This gear is the last one before a mower's track sprocket. Heights are along the shaft from the gearbox's mounting face.

- Mating pinion: module 1.5, 16 teeth, 20°, profile shift +0.3, face from 5 to 24, axis 72 mm away. The reduction is 5:1.
- Shaft: seat 22.03 mm in diameter, from 6 up to a 30 mm collar at 23, with a parallel key 6 x 6 x 14 centred at 14.5.
- Room: 126 mm across, ceiling at 25. Another gear turns just below height 5.

It drives at up to 85 N m, and the parking brake can put 100 N m on it in either direction. It turns at 120 rpm in grease, behind seals. The gearbox should outlast several tracks. Two per machine, so 1,000 a year.

A 5:1 stage on a 16-tooth pinion needs 80 teeth. The axis distance of 72 equals 1.5 × 96 / 2, so the shifts must cancel and the wheel gets −0.3. Its tip diameter is then 122.1, about 2 mm clear of the housing all round.

The face runs from 8 to 23. It rests on the shaft's collar, lies wholly within the pinion's face, and keeps 3 mm from the gear below. At 100 N m the tooth force is 100 / 0.06 = 1,670 N; over 15 mm of face that is near 185 MPa in bending, modest for 42CrMo4.

The flanks ask for more. At 85 N m the tooth force is 1,417 N, and the flanks meet at 190 × 2.5 × √(1,417 × 1.2 / (15 × 24)), about 1,030 MPa, while 42CrMo4 tempered to 300 HB lasts only to some 770. Left as hobbed, the wheel would pit if it pulled so for long, so its teeth are induction-hardened to 52 HRC, which last to about 1,150. The hardening reaches below the roots, since a hard skin that ended in the fillets would weaken the teeth in bending. The pinion meets the same pressure, and its designer is asked for teeth hardened to 52 HRC too.

The bore is 22.00 on a 22.03 seat. That press alone carries some 170 N m at a friction of 0.12, so the key is a second safeguard. Its keyway runs right through, for the broach, and a 0.5 mm chamfer at the collar's end leads the wheel on. The wheel is a plain disc, hobbed after turning. The teeth are hardened next, and the bore is finished last, so that the heat can't spoil its press fit.

CAD program (CadQuery, mm):

```python
"""Output wheel, of 42CrMo4 tempered to 300 HB; its teeth are induction-hardened to 52 HRC, to below their roots."""

import math
import cadquery as cq

SECOND_STAGE = (1.5, 16, 80)
SECOND_SHIFT = 0.3
BACKLASH = 0.08
OUTPUT_WHEEL_Z = (8, 23)
OUTPUT_SEAT_D = 22
WHEEL_KEY = (6, 6, 14)
KEY_DEPTHS = {4: (2.5, 1.8), 5: (3, 2.3), 6: (3.5, 2.8), 8: (4, 3.3)}  # in the shaft, in the hub


def polar(r, degrees):
    return r * math.cos(math.radians(degrees)), r * math.sin(math.radians(degrees))


def gear_profile(workplane, module, teeth, shift=0.0):
    """Involute spur teeth of 20 degrees, the first one on +x."""
    pitch, pressure = module * teeth / 2, math.radians(20)
    base, tip, root = pitch * math.cos(pressure), pitch + module * (1 + shift), pitch - module * (1.25 - shift)
    involute = lambda a: math.tan(a) - a
    half = lambda r: math.degrees((module * (math.pi / 2 + 2 * shift * math.tan(pressure)) - BACKLASH) / (2 * pitch) + involute(pressure) - involute(math.acos(base / r)))
    middle, step = (root + tip) / 2, 360 / teeth
    profile = workplane.moveTo(*polar(root, -half(root)))
    for k in range(teeth):
        a = k * step
        profile = (
            profile
            .threePointArc(polar(middle, a - half(middle)), polar(tip, a - half(tip)))
            .threePointArc(polar(tip, a), polar(tip, a + half(tip)))
            .threePointArc(polar(middle, a + half(middle)), polar(root, a + half(root)))
            .threePointArc(polar(root, a + step / 2), polar(root, a + step - half(root)))
        )
    return profile.close()


def keyway_reach(key, bore):
    return bore / 2 + KEY_DEPTHS[key[0]][1]


stage = SECOND_STAGE
shift = -SECOND_SHIFT
zs = OUTPUT_WHEEL_Z
bore = OUTPUT_SEAT_D
key = WHEEL_KEY

keyway = (
    cq.Workplane("XY", origin=(0, 0, zs[0]))
    .box(keyway_reach(key, bore), key[0], zs[1] - zs[0], centered=(False, True, False))
)

wheel = (
    gear_profile(cq.Workplane("XY", origin=(0, 0, zs[0])), stage[0], stage[2], shift)
    .extrude(zs[1] - zs[0])
    .faces(">Z").workplane(origin=(0, 0, 0))
    .hole(bore)
    .edges(cq.selectors.BoxSelector((-bore, -bore, zs[1] - 1), (bore, bore, zs[1] + 1), boundingbox=True))
    .chamfer(0.5)
    .cut(keyway)
)

result = wheel
```
